Three flat linear motors push a floating slider across a granite table, and each has two of these coils side by side. The pair should push sideways, across its length, with about 11 N at 2.2 A.

Datum is the coil's middle, on the granite:

- The coil is bonded round a metal core 148.4 x 18 mm and 10 mm high, with corners of 4 mm radius. In the middle of each end the core has a notch 9 mm deep and 5 mm wide, over its full height.
- The second coil's middle lies 50 mm to the side.
- Magnets pass overhead, with their undersides 11.2 mm above the granite. Their poles alternate every 33.3 mm across the coil. They are NdFeB N48, 25 mm wide and 6 mm thick, under steel yokes of 5 mm.
- Along the coil the magnets measure 40 mm. Their middle rests 3 mm towards one end, and they travel 50 mm each way.

Nothing may touch the magnets. The room stays at 19 to 21 °C. Yearly need: 60.

Copper wire with a self-bonding coat is wound on a mandrel and baked. The turns then hold together without a bobbin, which would take room from the copper. The wire is 0.71 mm thick, or 0.8 mm with its coat, and lies 12 turns high and 19 deep: 228 turns in 9.6 x 15.2 mm.

The winding is 9.7 mm high. Its top is level with the core, 10 mm above the granite, and leaves 1.2 mm of air below the magnets. Its opening is 0.1 mm larger than the core all round, for the bond.

At the core's full height of 10 mm the winding would lie on the granite, and its inner end would have no way out. The lower winding leaves 0.3 mm beneath for an insulated copper ribbon 0.2 mm thick, which is joined to the inner end in a notch of the core. Winding and core are bonded top down on a flat plate, which brings their tops level.

The winding is 15.7 mm thick, which makes the coil 49.6 mm wide and leaves 0.4 mm to its neighbour. It also puts the middles of the two long sides 49.6 - 15.7 = 33.9 mm apart, close to one pole pitch. The sides therefore lie under opposite poles, and their forces add.

Overall length is 180 mm, with corners of 19.8 mm radius. The straight sides are 180 - 2 x 19.8 = 140 mm long, as long as the magnets' sweep of 40 + 2 x 50 mm. With the 3 mm offset, the magnets reach only a little way over one rounded end. With a pole over each long side, the field in the winding averages about 0.27 T. One coil then gives 228 turns x 2 sides x 0.04 m x 0.27 T x 2.2 A = 10.8 N. The coils of a pair work a quarter period out of step, so together they keep up this force as the magnets move. The force is an estimate, still to be tested.

CAD program (CadQuery, mm):

```python
"""Coil."""

import cadquery as cq

GLUE = 0.1  # bond line
COIL_L = 180
COIL_W = 49.6
COIL_H = 10  # top of the winding, from the granite
RIBBON_GAP = 0.3  # under the winding, for the ribbon from its inner end
COIL_BUILD = 15.7
CORE_L, CORE_W, CORE_R = COIL_L - 2 * (COIL_BUILD + GLUE), COIL_W - 2 * (COIL_BUILD + GLUE), 4

window = (
    cq.Workplane("XY")
    .rect(CORE_L + 2 * GLUE, CORE_W + 2 * GLUE)
    .extrude(COIL_H)
    .edges("|Z")
    .fillet(CORE_R + GLUE)
)

result = (
    cq.Workplane("XY", origin=(0, 0, RIBBON_GAP))
    .rect(COIL_L, COIL_W)
    .extrude(COIL_H - RIBBON_GAP)
    .edges("|Z")
    .fillet(CORE_R + GLUE + COIL_BUILD)
    .cut(window)
)
```
